Four brush boxes of a 24 V motor need an insulating carrier round its 40 mm commutator. It fits in a tube of 102 mm bore and rests on the rear shield. The boxes stand on the diagonals, each with two 2.5 mm rivets 32 mm out and 9.3 mm to either side, and are riveted through to copper links on the back. A 2.2 mm braid passes through beside each box, 32 mm out and 16 mm to the side that is nearer the horizontal. Two M5 screws with 8.5 mm heads, 12 mm either side of the centre line and 37 mm below the axis, must clamp copper directly. An M4 screw enters 41.5 mm above the axis, and M5 tie bolts pass 43.5 mm to left and right. A 6 mm round notch in the tube, 48.8 mm above the axis, sets the brushes' angle. It gets hot beside the commutator; 5,000 a year.

If the plate creeps in the heat, the rivets loosen and the brushes shift. PPS-GF40 keeps its shape beside a hot commutator and insulates as well. It is a flat disc, 2.5 mm thick, moulded with every hole cored, so nothing is drilled afterwards.

- It is 101 mm across, 0.5 mm clear of the tube all round, and its 43 mm bore clears the commutator by 1.5 mm.
- A round lug, 5.7 mm across, sits in the tube's notch with 0.15 mm of room round it. That holds the angle within about 0.3 degrees.
- The two lower holes are 9.4 mm wide, so the screw heads drop through and bear on the copper. Plastic under a current-carrying joint would creep and let it heat up.
- The braids have 3 mm holes, so current reaches the links without using the rivets.
- The tie bolts pass through 6 mm holes without touching.

The model, in CadQuery:

```python
"""Brush plate."""

import math
import cadquery as cq

TIE_R = 43.5
TIE_HOLE = 5.5
CLOCK_R, CLOCK_D = 48.8, 6  # notch in the tube that sets the brushes to the magnets
PLATE_T = 2.5
PLATE_D = 101
PLATE_BORE = 43
PLATE_SCREW_R = 41.5
PLATE_THREAD_D = 4
BRAID_AT = 32
BRAID_SIDE, BRAID_HOLE = 16, 3  # where it passes the plate, beside its box
RIVET_HOLE = 2.6
RIVET_AT = 32
RIVET_SIDE = 9.3
LINK_EYE_D = 10
STUD_SIDE = 12
STUD_LOW = 37


def turn_point(point, angle):
    x, y = point
    a = math.radians(angle)
    return (x * math.cos(a) - y * math.sin(a), x * math.sin(a) + y * math.cos(a))


DIAGONALS = (45, 135, 225, 315)
TIE_HOLES = [(TIE_R, 0), (-TIE_R, 0)]
PLATE_HOLES = [(0, PLATE_SCREW_R)]
STUD_HOLES = [(-STUD_SIDE, -STUD_LOW), (STUD_SIDE, -STUD_LOW)]
RIVET_HOLES = [turn_point((RIVET_AT, side * RIVET_SIDE), a) for a in DIAGONALS for side in (-1, 1)]
LINK_SIDES = (1, -1, 1, -1)  # every other link lies turned over, so that the two lower ones reach their studs
BRAID_HOLES = [turn_point((BRAID_AT, -side * BRAID_SIDE), a) for a, side in zip(DIAGONALS, LINK_SIDES)]

plate = (
    cq.Workplane("XY")
    .circle(PLATE_D / 2)
    .extrude(PLATE_T)
    .moveTo(0, CLOCK_R)
    .circle(CLOCK_D / 2 - 0.15)
    .extrude(PLATE_T)
    .faces(">Z")
    .workplane(origin=(0, 0, 0))
    .hole(PLATE_BORE)
    .pushPoints(TIE_HOLES)
    .hole(TIE_HOLE + 0.5)
    .pushPoints(PLATE_HOLES)
    .hole(PLATE_THREAD_D + 0.4)
    .pushPoints(RIVET_HOLES)
    .hole(RIVET_HOLE)
    .pushPoints(BRAID_HOLES)
    .hole(BRAID_HOLE)
    .pushPoints(STUD_HOLES)  # the heads of the link screws pass through, and bear on copper
    .hole(LINK_EYE_D - 0.6)
)

result = plate
```
